A robot's grass box swings back to empty itself. This shaft is the box's hinge, and it also brings in the turning force from a crank on the left.

x runs along the shaft from the machine's mid-plane, left positive.

- Bearings: two flanged units, bore 25 mm, from x = 200 to 227 on the left and the same on the right. Each grips with a set screw.
- Box: side plates with 25.3 mm holes, between x = 181 and 187 on both sides. The shaft must turn with them.
- Crank hub: bore 25.05 mm, from x = 244 to 292, with a 10 mm cross hole at x = 280, at right angles to the crank's arm.
- Load: 2,000 N on the crank at x = 260, at up to 80 mm from the axis.
- Wet clippings, hosing.
- 1,000 a year.

The bearings fix the diameter, so the question is whether plain steel will do at 25 mm. The crank puts in 2,000 x 0.08 = 160 N m, or 52 MPa of shear. Its force also overhangs the left bearing's middle by about 45 mm: 91 N m, or 59 MPa of bending. Together that is about 108 MPa, under half of S235's yield.

The weakest section is the cross hole. With about 2,030 mm³ left to resist twisting, the shear there is 79 MPa, against some 135 at yield.

So I saw it from bright bar, which fits the bearings as it comes, and weld it to the box's side plates. It is 520 mm long with no steps: from x = -228, just past the right bearing, to x = 292, level with the hub's end. The only machining is the 10 mm hole at x = 280, for a pin that drives the hub without a keyway. Bare steel would rust here, so the shaft is painted with the box once it is welded in. Its ends are masked, since bearings and hub must slide on, and greased instead.

The part in CadQuery (millimetres):

```python
"""Dump shaft, drawn along z: z = 0 is the machine's mid-plane, and +z points left."""

import cadquery as cq

RAIL_X = 192
RAIL_T = 8
RAIL_OUT = RAIL_X + RAIL_T
SHAFT_D = 25
CRANK_HUB_L = 48
CROSS_PIN_Z = 36
LINK_T = 8
PIN_D = 10
DUMP_X = 237
DUMP_CRANK_T = 15


def pinned_shaft(z0, z1, pins):
    """Bright bar along z, drilled along y for its crank's pin."""
    shaft = cq.Workplane("XY", origin=(0, 0, z0)).circle(SHAFT_D / 2).extrude(z1 - z0)
    holes = (
        cq.Workplane("XZ")
        .pushPoints([(0, z) for z in pins])
        .circle(PIN_D / 2)
        .extrude(SHAFT_D, both=True)
    )
    return shaft.cut(holes)


def dump_hub_x():
    return DUMP_X + DUMP_CRANK_T - LINK_T


def dump_shaft_sizes():
    return -RAIL_OUT - 28, dump_hub_x() + CRANK_HUB_L, [dump_hub_x() + CROSS_PIN_Z]


result = pinned_shaft(*dump_shaft_sizes())
```
